Under the open shaft of a laboratory plate tower, a drip tray slides out to the back on two runners, one on each side wall, and these must also lead liquid running down the walls into the tray. The walls are 95.25 mm apart; the tray, centred between them, is 84 mm wide and 20 mm high with 2.5 mm walls, reaches 151.5 mm forward from the inner face of the rear panel, and weighs 2.6 N with 200 ml in it, so 1.3 N on each runner. A partition crosses above, 32.3 mm over the tray's underside; the liquids are water, detergent and 70% ethanol, and 300 runners are needed a year, with no tooling money for them.

One section does both jobs: a groove that carries the tray, and a roof over it that sheds the wall's drips.

The groove is 20.6 mm high at its mouth, which leaves 0.6 mm above the tray's front wall, and its web is 5.3 mm thick, which leaves 0.3 mm beside it. The tray rests on 3.9 mm of a ledge 4 mm thick, ample for 1.3 N.

The roof falls at 45° to a lip 9.5 mm from the wall. The tray's well begins 5.6 + 2.5 = 8.1 mm from the wall, so the lip's edge stands 1.4 mm inside it; a shorter roof would wet the tray's rim. So would a lip with a flat underside: it would lie only 0.6 mm above the rim, while a hanging drop is some 2 mm deep, so liquid could bridge the gap, creep back over the rim and run down outside the tray. The underside therefore rises at 45° from the lip's edge back to the web, which leaves 2 mm of air over the rim's inner edge, 4.5 mm over its outer edge and a roof 1.4 mm thick. The gap is narrowest at the well, so a drop that touches the rim is drawn that way and not towards the wall. The roof's top is 31.6 mm above the tray's underside and passes just below the partition.

The section is the same over the whole 151 mm, so one piece, turned end for end, serves either wall. The back is plain, for bonding, and no screw holes pierce the wet wall. It is milled from 6061-T6, the slope under the lip with a stock 45° dovetail cutter, and anodised, which needs no extrusion die.

The part in CadQuery (millimetres):

```python
"""Tray runner. Bonded to a side wall with sealant: the tray slides in its groove, and its roof sheds the wall's drips into the tray."""

import cadquery as cq

INNER = 95.25                               # between the side walls: 3 3/4 inch flat bar
PANEL_T = 9.525
TRAY_W = 84
TRAY_H = 20
TRAY_PLAY = 0.3
RUNNER_L, RUNNER_LEDGE, RUNNER_LIP, RUNNER_SLOPE = 151, 4, 2, 9
RUNNER_WEB, RUNNER_GROOVE = (INNER - TRAY_W) / 2 - TRAY_PLAY, TRAY_H + 2 * TRAY_PLAY
RUNNER_TOP = RUNNER_GROOVE + RUNNER_LIP + RUNNER_SLOPE

# The lip's underside rises at 45 degrees from its edge to the web, so that no drop creeps back over the tray's rim
t, web = PANEL_T, RUNNER_WEB
runner = (
    cq.Workplane("XZ")
    .polyline([(0, -RUNNER_LEDGE), (t, -RUNNER_LEDGE), (t, 0), (web, 0), (web, RUNNER_GROOVE + t - web), (t, RUNNER_GROOVE),
               (t, RUNNER_TOP - RUNNER_SLOPE), (t - RUNNER_SLOPE, RUNNER_TOP), (0, RUNNER_TOP)])
    .close()
    .extrude(RUNNER_L / 2, both=True)
)

result = runner
```
